Two battery cells lie in an open cradle under a circuit board, inside a small swimming robot. The front pad keeps them in that cradle when the robot is tipped or carried upside down. Another pad does the same behind the cells' middle.

- Datum: the board's underside, at the pad's centre.
- The cells are at most 14.5 mm across and 50.5 long, side by side, with their axes 14.8 mm apart. They weigh 19.5 g each.
- Their crests lie 3.6 mm below the board at the datum. They fall away toward the stern at 5 degrees.
- The cells' middle is 7.4 mm behind the datum; the pad must stay mostly ahead of it.
- Two rows of soldered pins, 22 mm apart, stand 1.2 mm out of the board's underside, one row along each side of the pad.
- It must take up the slope and the cells' tolerance without bending the board.
- Dry, inside a sealed box.
- Five a year.

A gap that changes along its length, over cells that vary in diameter, calls for something soft. Closed-cell foam cut from flat sheet takes up the slope by itself, so it needs no wedge shape.

At 5 mm thick it is squeezed by 1.4 mm, or 28 percent, at its centre. I keep it only 8 mm long. Over that length the gap grows from 3.2 to 3.9 mm, so the squeeze on the crests of the largest cells stays between about 35 and 21 percent. The crests of cells of the nominal 14 mm lie 0.5 mm lower. That leaves about 25 to 11 percent, and the pad still bears on them from end to end.

Across the cells it is 20 mm wide. The crests lie 7.4 mm to each side of the middle, so the foam reaches 2.6 mm past both and one pad holds both cells. It ends 0.9 mm short of the pins on each side. The corners are rounded to 1 mm.

The model, in build123d:

```python
"""Cell pad, unsqueezed. Its origin is the middle of its lower face, toward the cells; the board's underside is at Z = 5."""

from build123d import *

PAD_L = 8
PAD_W = 20
PAD_T = 5
PAD_R = 1
length = PAD_L
thickness = PAD_T

with BuildPart() as pad:
    with BuildSketch():
        RectangleRounded(length, PAD_W, PAD_R)
    extrude(amount=thickness)

result = pad.part
```
